This is the central structure and IP65 electronics housing of a crop-spraying drone, 2,000 a year; the datum is its centre in the plane of four 40 mm arm tubes, which point to 45, 135, 225 and 315 degrees, start 98 mm out, carry M4 threads above and below at 110 and 140 mm in nuts with 9 mm heads 0.8 mm proud, and each lift 154 N at 700 mm. Legs bolt to the underside at z = -40 with sixteen M4 screws at x = ±89.2 and ±111.7, y = ±46 and ±86, while M3 screws hold a circuit board at (±50, ±52, -26), a deck at (±27, ±86, 31), a canopy at (±49, ±151) and (±126, ±75), z = 37.5, and a hatch cover at (±62, ±35) and (0, ±57) below. Lead seals need holes of 22 mm at each arm, 15 mm at (96, -30) and (96, -8), and 13 mm at (-96, 22), a side vent 4 mm.

The arms set the structure: 154 N at 700 mm puts 81 N m on each socket's mouth, 171 mm out. Each socket therefore holds 73 mm of tube between lands above and below. A closed rectangle of 2.6 mm girders, from the floor almost to the rim, ties the four sockets together.

At 2,000 a year an injection moulding in PA6-GF30 makes structure and housing in one piece. Walls are 3 mm, and a slide forms each socket. The lands are parallel and grip the tube; the reliefs between them have draft, so the slide comes free. Keyways let the tubes' nut heads slide home and stop the tubes turning.

Screw towers take brass inserts and are cored from below to avoid thick plastic. The leg and hatch inserts sit in blind bosses, so their screws open no path for water. A 100 x 90 mm hatch reaches the board from below. The vent hole is drilled afterwards, because it lies across the mould's opening.

The part in CadQuery (millimetres):

```python
"""Body."""

import math
import cadquery as cq

DRAFT = 1  # degrees, on mouldings
RIB_DRAFT = 0.65
CLEAR_M4 = 4.5
NUT_HEAD = 9
NUT_HEAD_T = 0.8
INSERT_M3, INSERT_M4 = (4, 6), (5, 8)  # heat-set inserts: hole, length
ARM_Z = 533
ARM_ANGLES = (45, 135, 225, 315)
TUBE_D = 40
ROOT_RELIEFS = ((0, 180), 131)
STUB_ROOT, ROOT_SCREWS = 98, (110, 140)
PLAN = ((55, -167), (138, -84), (130, -26), (138, 84), (55, 167))  # right half of the rim
RIM_Z, CREASE_Z, FLOOR_Z = 29, -8, -40
BODY_LEVELS = ((FLOOR_Z, 6, 2.4, 14), (CREASE_Z, 1.3, 1.3, 1.3), (RIM_Z, 0, 0, 0))  # z; ends, corners and sides drawn in
BODY_WALL = 3
RIB_T, RIB_Z, RING_Z = 1.5, 14, -20
RIB_X, BAY_Y, RING_Y = 27, 86, (113, 138)
GIRDER_X, GIRDER_Z, GIRDER_T = 108, 27, 2.6  # a closed frame of full height takes the four arms' moments
COLLAR_R, COLLAR_D = 171, 50
TUNNEL_D, TUNNEL_END, TUNNEL_RIB = 47, 151, 124
ROOT_SEAT, ROOT_BOSS = 25, 10
GRILLE_PITCH, GRILLE_RIBS = 9, 7
VENT_Y, VENT_Z, VENT_HOLE = -22, -4, 4
CANOPY_SCREWS = [(sx * x, sy * y) for x, y in ((49, 151), (126, 75)) for sx in (1, -1) for sy in (1, -1)]
CANOPY_BOSS_Z = 37.5
DECK_SCREWS = [(x, y) for x in (RIB_X, -RIB_X) for y in (BAY_Y, -BAY_Y)]
DECK_Z = 31
BOARD_Z = -26
BOARD_SCREWS = [(x, y) for x in (50, -50) for y in (52, -52)]
BATTERY_ROWS = (-30, -8)  # y of the plus and the minus wire, each with its terminal and its seal
HATCH, HATCH_R = (100, 90), 12
COVER_SCREWS = [(62, 35), (62, -35), (-62, 35), (-62, -35), (0, 57), (0, -57)]
POWER_PORTS, PUMP_PORT = [(96, y) for y in BATTERY_ROWS], (-96, 22)
BATTERY_SEAL, LEAD_SEAL, SPRAY_SEAL = (15, 6.4, 0.5), (22, 8.8, 0.9), (13, 4.2, 0.5)  # hole in the wall, which passes the lead's plug or lug; bore, squeeze
SKID_X = 288
SKID_Z = 14
LEG_Y, LEAN = 66, 20
SOCKET_SCREWS = [(x, y) for x in (-24.5, -2) for y in (20, -20)]


def slope(degrees):
    return math.tan(math.radians(degrees))


LEG_X = SKID_X - (ARM_Z + FLOOR_Z - SKID_Z) * slope(LEAN)  # where a leg's axis meets the floor
SOCKET_SPOTS = [(side * (LEG_X + x), leg_y + y) for side in (1, -1) for leg_y in (-LEG_Y, LEG_Y) for x, y in SOCKET_SCREWS]


def lofted(sections):
    """A solid with straight sides through polygons, each given by its corners."""
    wires = [cq.Wire.makePolygon([cq.Vector(*point) for point in section], close=True) for section in sections]
    return cq.Workplane(obj=cq.Solid.makeLoft(wires, True))


def turned(profile, places=((0, 0),)):
    """Revolves (radius, height) points about z; a list of places makes a pattern."""
    feature = cq.Workplane("XZ").polyline(profile).close().revolve(360, (0, 0, 0), (0, 1, 0))
    return feature.newObject([feature.val().translate(cq.Vector(*place)) for place in places])


def post(d, start, end, places, draft=0):
    """Round upright bosses, d across at their start and narrowing toward their end."""
    return turned([(0, start), (d / 2, start), (d / 2 - abs(end - start) * slope(draft), end), (0, end)], places)


def along_x(d, start, end):
    return cq.Workplane("YZ", origin=(start, 0, 0)).circle(d / 2).extrude(end - start)


def at_arms(part):
    """A copy of the part, which lies along x, at each arm."""
    copies = [part.rotate((0, 0, 0), (0, 0, 1), angle).val() for angle in ARM_ANGLES]
    return cq.Workplane(obj=cq.Compound.makeCompound(copies))


def tube_seat(d, reliefs, mouth, end):
    """The moulded seat of an arm stub: parallel lands hold the tube, and the reliefs between them have draft"""
    (middles, arc), radius = reliefs, d / 2 + 0.15
    relief = (
        cq.Workplane("XY")
        .polyline([(mouth, radius - 2), (mouth, radius + abs(end - mouth) * slope(RIB_DRAFT)), (end, radius), (end, radius - 2)])
        .close()
        .revolve(arc, (0, 0, 0), (1, 0, 0))
    )
    room = along_x(d, end, mouth)
    for middle in middles:
        room = room.union(relief.rotate((0, 0, 0), (1, 0, 0), middle - arc / 2))
    return room


def rib(a, b, root, tip, thickness=RIB_T):
    """An upright rib from a to b, of that thickness at its tip."""
    run = cq.Vector(*b) - cq.Vector(*a)
    side = cq.Vector(-run.y, run.x).normalized()
    ends = ((root, thickness / 2 + abs(tip - root) * slope(RIB_DRAFT)), (tip, thickness / 2))
    sections = []
    for z, half in ends:
        start, end, out = cq.Vector(*a, z), cq.Vector(*b, z), side * half
        sections.append([point.toTuple() for point in (start - out, end - out, end + out, start + out)])
    return lofted(sections)


def mirrored(half):
    return [*half, *[(-x, y) for x, y in reversed(half)]]


def plan(z, ends, corners, sides):
    """The body's outline at z, with its ends, corner faces and sides drawn in from the rim."""
    rim = [cq.Vector(*point) for point in mirrored(PLAN)]
    lines = []
    for a, b, inset in zip(rim, rim[1:] + rim[:1], (corners, sides, sides, corners, ends) * 2):
        out = cq.Vector(b.y - a.y, a.x - b.x).normalized()
        lines.append((out.x, out.y, out.dot(a) - inset))
    return [((c * q - r * b) / (a * q - p * b), (a * r - p * c) / (a * q - p * b), z) for (a, b, c), (p, q, r) in zip(lines, lines[1:] + lines[:1])]


def body_skin(inset, floor=0, over=0):
    """The tub as a solid, drawn in by inset, with its floor raised and its top carried on."""
    low, crease, rim = BODY_LEVELS
    share = floor / (CREASE_Z - FLOOR_Z)
    levels = ([a + (b - a) * share for a, b in zip(low, crease)], crease, (rim[0] + over, *rim[1:]))
    return lofted([plan(z, *(side + inset for side in sides)) for z, *sides in levels])


def arm_tunnel():
    """The housing of one arm socket inside the tub, with its end wall"""
    radius, foot = TUNNEL_D / 2, FLOOR_Z + 1
    half = radius - foot * slope(DRAFT)
    wall, lean = STUB_ROOT - BODY_WALL, slope(RIB_DRAFT)
    room = (
        cq.Workplane("XZ")
        .polyline([(wall - 50 * lean, -50), (COLLAR_R, -50), (COLLAR_R, 50), (wall + 50 * lean, 50)])
        .close()
        .extrude(50, both=True)
    )
    return (
        cq.Workplane("YZ", origin=(STUB_ROOT - 5, 0, 0))
        .moveTo(radius, 0)
        .lineTo(half, foot)
        .lineTo(-half, foot)
        .lineTo(-radius, 0)
        .threePointArc((0, radius), (radius, 0))
        .close()
        .extrude(COLLAR_R - STUB_ROOT)
        .intersect(room)
    )


def tunnel_pockets():
    """The coring under one arm socket, round its 3.5 mm floor, its screws' bosses and a cross rib that ties in the leg's boss"""
    pockets = cq.Workplane("XY")
    for start, end in ((STUB_ROOT, TUNNEL_RIB - 1.1), (TUNNEL_RIB + 1.1, TUNNEL_END)):
        pockets = pockets.union(
            cq.Workplane("XY", origin=((start + end) / 2, 0, FLOOR_Z - 1))
            .placeSketch(cq.Sketch().rect(end - start, 2 * 22.1).vertices().fillet(1.5))
            .extrude(29, taper=DRAFT)
        )
    return (
        pockets
        .cut(along_x(TUNNEL_D, STUB_ROOT - 5, COLLAR_R))
        .cut(post(ROOT_BOSS, -TUNNEL_D / 2 + 2, -ROOT_SEAT, [(x, 0) for x in ROOT_SCREWS], DRAFT))
    )


def root_keyways():
    """The ways in which the heads of a stub's rivet nuts slide home; they clock the stub, and back the heads"""
    y, z = (NUT_HEAD + 0.4) / 2, TUBE_D / 2 + NUT_HEAD_T
    sections = []
    for x, grow in ((STUB_ROOT, 0), (ROOT_SCREWS[1] + ROOT_BOSS / 2, 0), (COLLAR_R, 0.4)):
        sections.append([(x, sy * (y + grow), sz * (z + grow)) for sy, sz in ((-1, -1), (1, -1), (1, 1), (-1, 1))])
    return lofted(sections)


def body_web():
    """The web of ribs round the electronics bay"""
    foot, boss_y = FLOOR_Z + 1, LEG_Y - SOCKET_SCREWS[0][1]
    web = (
        rib((0, BAY_Y), (GIRDER_X + 1, BAY_Y), foot, GIRDER_Z, GIRDER_T)
        .union(rib((GIRDER_X, 0), (GIRDER_X, BAY_Y + 1), foot, GIRDER_Z, GIRDER_T))
        .union(rib((GIRDER_X, boss_y), (140, boss_y), foot, GIRDER_Z - 1))
    )
    for y in RING_Y:
        web = web.union(rib((0, y), (y - 30.5, y), foot, RING_Z))
    for x in (0, RIB_X):
        web = web.union(rib((x, BAY_Y), (x, 170), foot, RIB_Z))
    web = web.union(rib((SOCKET_SPOTS[0][0], boss_y), (GIRDER_X, boss_y), foot, foot + 10, 2.2))
    for x, y in CANOPY_SCREWS[::4]:
        web = web.union(rib((x, y), (x, y * 1.2) if y > x else (x * 1.2, y), foot, RIM_Z - 3, 2.2))
    return web.mirror("YZ", union=True).mirror("XZ", union=True)


def vent_seat():
    """The vent's place on the right side wall, and the way out of the wall."""
    waist, rear = (cq.Vector(*point, RIM_Z) for point in PLAN[2:4])
    run = (rear - waist).normalized()
    out, up = cq.Vector(run.y, -run.x, 0), cq.Vector(0, 0, 1)
    lean = BODY_LEVELS[1][3] / (RIM_Z - CREASE_Z)
    place = waist + run * ((VENT_Y - waist.y) / run.y) - (out * lean + up) * (RIM_Z - VENT_Z)
    return place, (out - up * lean).normalized()


foot = FLOOR_Z + 1
towers = ((CANOPY_SCREWS, CANOPY_BOSS_Z, 9.8), (DECK_SCREWS, DECK_Z, 8.4))
leg_spots = [(x, y, FLOOR_Z) for x, y in SOCKET_SPOTS]
root_spots = [(x * math.cos(math.radians(angle)), x * math.sin(math.radians(angle))) for angle in ARM_ANGLES for x in ROOT_SCREWS]

inside = body_web().union(at_arms(arm_tunnel()))
for spots, top, d in towers:
    inside = inside.union(post(d + 2 * (top - foot) * slope(DRAFT), foot, top, spots, DRAFT))
inside = (
    inside
    .union(post(ROOT_BOSS, TUNNEL_D / 2 - 2, ROOT_SEAT, root_spots, DRAFT))
    .union(post(8.6, foot, BOARD_Z, BOARD_SCREWS, DRAFT))
    .union(post(8.6, foot, FLOOR_Z + 9.5, COVER_SCREWS, DRAFT))
    .union(post(10.4, 1, 11.5, leg_spots, DRAFT))
    .intersect(body_skin(BODY_WALL / 2, over=12))
)

coring = at_arms(tunnel_pockets()).cut(turned([(1.9, 34), (5.4, 34), (5, -2), (2.4, -2)], leg_spots))

end_y = PLAN[-1][1]
grille_rib = lofted([
    [(-half, end_y - 9, z), (half, end_y - 9, z), (half, end_y - back, z), (-half, end_y - back, z)]
    for z, half, back in ((FLOOR_Z, 1.6, 2.6), (CREASE_Z - 2, 2.2, 1.8))
])
grille = grille_rib.newObject([
    grille_rib.val().translate(cq.Vector((i - (GRILLE_RIBS - 1) / 2) * GRILLE_PITCH, 0, 0)) for i in range(GRILLE_RIBS)
])

collar = (
    cq.Workplane("XY")
    .polyline([(155, 0), (155, COLLAR_D / 2), (COLLAR_R - 1, COLLAR_D / 2 - 1), (COLLAR_R, COLLAR_D / 2 - 2), (COLLAR_R, 0)])
    .close()
    .revolve(360, (0, 0, 0), (1, 0, 0))
)

body = (
    body_skin(0)
    .union(grille)
    .union(grille.rotate((0, 0, 0), (0, 0, 1), 180))
    .cut(body_skin(BODY_WALL, BODY_WALL, 1))
    .union(inside)
    .cut(coring)
    .union(at_arms(collar))
    .cut(at_arms(tube_seat(TUBE_D, ROOT_RELIEFS, COLLAR_R, STUB_ROOT)))  # a push fit; the screws draw roof and floor onto the stub
    .cut(at_arms(root_keyways()))
    .cut(at_arms(along_x(LEAD_SEAL[0], STUB_ROOT - 4, STUB_ROOT + 1)))
    .cut(post(CLEAR_M4, ROOT_SEAT, -ROOT_SEAT - 1, root_spots))
)
for spots, top, _ in towers:
    body = body.cut(post(INSERT_M3[0], top, top - 8, spots))
    body = body.cut(post(7, FLOOR_Z, top - 10, spots, DRAFT))
body = (
    body
    .cut(post(INSERT_M3[0], BOARD_Z, FLOOR_Z + BODY_WALL, BOARD_SCREWS))
    .cut(post(INSERT_M3[0], FLOOR_Z, FLOOR_Z + 7.5, COVER_SCREWS))
    .cut(post(INSERT_M4[0], 0, 9.5, leg_spots))
    .cut(cq.Workplane("XY", origin=(0, 0, FLOOR_Z)).rect(*HATCH).extrude(BODY_WALL).edges("|Z").fillet(HATCH_R))
)
for ports, seal in ((POWER_PORTS, BATTERY_SEAL), ([PUMP_PORT], SPRAY_SEAL)):
    body = body.cut(post(seal[0], FLOOR_Z, FLOOR_Z + BODY_WALL, ports))
vent, way = vent_seat()
body = body.cut(cq.Workplane(obj=cq.Solid.makeCylinder(VENT_HOLE / 2, BODY_WALL + 2, vent - way * (BODY_WALL + 1), way)))

result = body
```
